This link joins a crank in a robot's torso to a ball on its waist, and pushes and pulls to bend the body. Both ends hold a bought spherical bearing: a 12 mm ball in a race 16 mm outside and 5 mm wide, pressed in. With the waist upright, the crank's ball is 88 mm above the lower ball and 25 mm further out. The balls stand 10 mm off the faces that carry them, and the link tilts on them as the waist bends. Behind the link is the torso's back plate, its face 8 mm from the centre of the crank's ball; a cover's stud stands 2.8 mm out of it behind the upper eye. Expect up to 1.2 kN either way, reversing with every step. It works indoors, behind a fabric sleeve. The yearly need is 2,000.

The centres must be √(88² + 25²) = 91.5 mm apart. A threaded rod with two bought ends would allow adjustment, but it could also come loose under a reversing load, and the drives can set their own zero. So I make a solid link, milled from 7075-T6 plate with both bores cut in one setting.

It is 5 mm thick, the same as the races, which leaves 7.5 mm between it and the faces that carry the balls, for tilting. Behind it, 5.5 mm is left to the back plate and 2.7 mm to the stud; the lower ball only moves away from the plate as the waist bends. The eyes are 22 mm across, so 3 mm of metal stands round each race: 1,200 / (2 × 3 × 5) = 40 MPa. Between them the link narrows to 9 mm, where the stress is 1,200 / 45 = 27 MPa.

Buckling across the thin side is the other check. With I = 9 × 5³ / 12 = 94 mm⁴, it buckles at about 7.9 kN, over six times the load. Round hollows blend the shank into the eyes, so that the reversing load meets no sharp corner.

The model, in OpenSCAD:

```openscad
// Waist rod, drawn lying flat: the crank's ball is at the origin, and the lower ball lies along x.

$fn = 96;
eps = 0.01;

LEAD = 0.4;  // lead-in chamfer of every seat
// from the middle of the waist, with z up: the crank's axis (x, z), crank radius, lower ball (x, y)
WAIST_DRIVE = [29, 88];
WAIST_CRANK = 30;
WAIST_BALL = [34, 31];
BALL_RACE = [16, 5];

WAIST_ROD = norm([WAIST_DRIVE[0] + WAIST_CRANK - WAIST_BALL[0], WAIST_DRIVE[1]]);

near = 20;
far = WAIST_ROD - 20;

function wrap(angle) = (angle % 360 + 360) % 360;

// The direction from each wheel's centre to the straight run that leaves it for the next.
function turn(a, b) =
    atan2(b[1] - a[1], b[0] - a[0])
    - acos((a[2] - b[2]) / norm([b[0] - a[0], b[1] - a[1]]));

function arc(wheel, start, sweep) =
    let (steps = max(1, ceil($fn * abs(sweep) / 360)))
    [for (i = [0:steps])
        let (angle = start + sweep * i / steps)
        [wheel[0] + wheel[2] * cos(angle), wheel[1] + wheel[2] * sin(angle)]];

// The outline that runs anticlockwise round circles (u, v, radius), as a belt does. A negative radius is a hollow.
module belt(wheels) {
    n = len(wheels);
    turns = [for (k = [0:n - 1]) turn(wheels[k], wheels[(k + 1) % n])];
    polygon([
        for (k = [0:n - 1])
            let (
                before = turns[(k + n - 1) % n],
                sweep = wheels[k][2] > 0 ? wrap(turns[k] - before) : -wrap(before - turns[k])
            )
            each arc(wheels[k], before, sweep)
    ]);
}

// A bore with its lead-in, down from z = 0.
module seat(d, depth) {
    rotate_extrude()
        polygon([
            [0, eps],
            [d / 2 + LEAD + eps, eps],
            [d / 2, -LEAD],
            [d / 2, -depth - eps],
            [0, -depth - eps]
        ]);
}

difference() {
    translate([0, 0, -2.5])
        linear_extrude(height = 5)
            belt([
                [0, 0, 11],
                [near, -16.5, -12],
                [far, -16.5, -12],
                [WAIST_ROD, 0, 11],
                [far, 16.5, -12],
                [near, 16.5, -12]
            ]);
    for (x = [0, WAIST_ROD])
        translate([x, 0, 2.5])
            seat(BALL_RACE[0], 5);
}
```
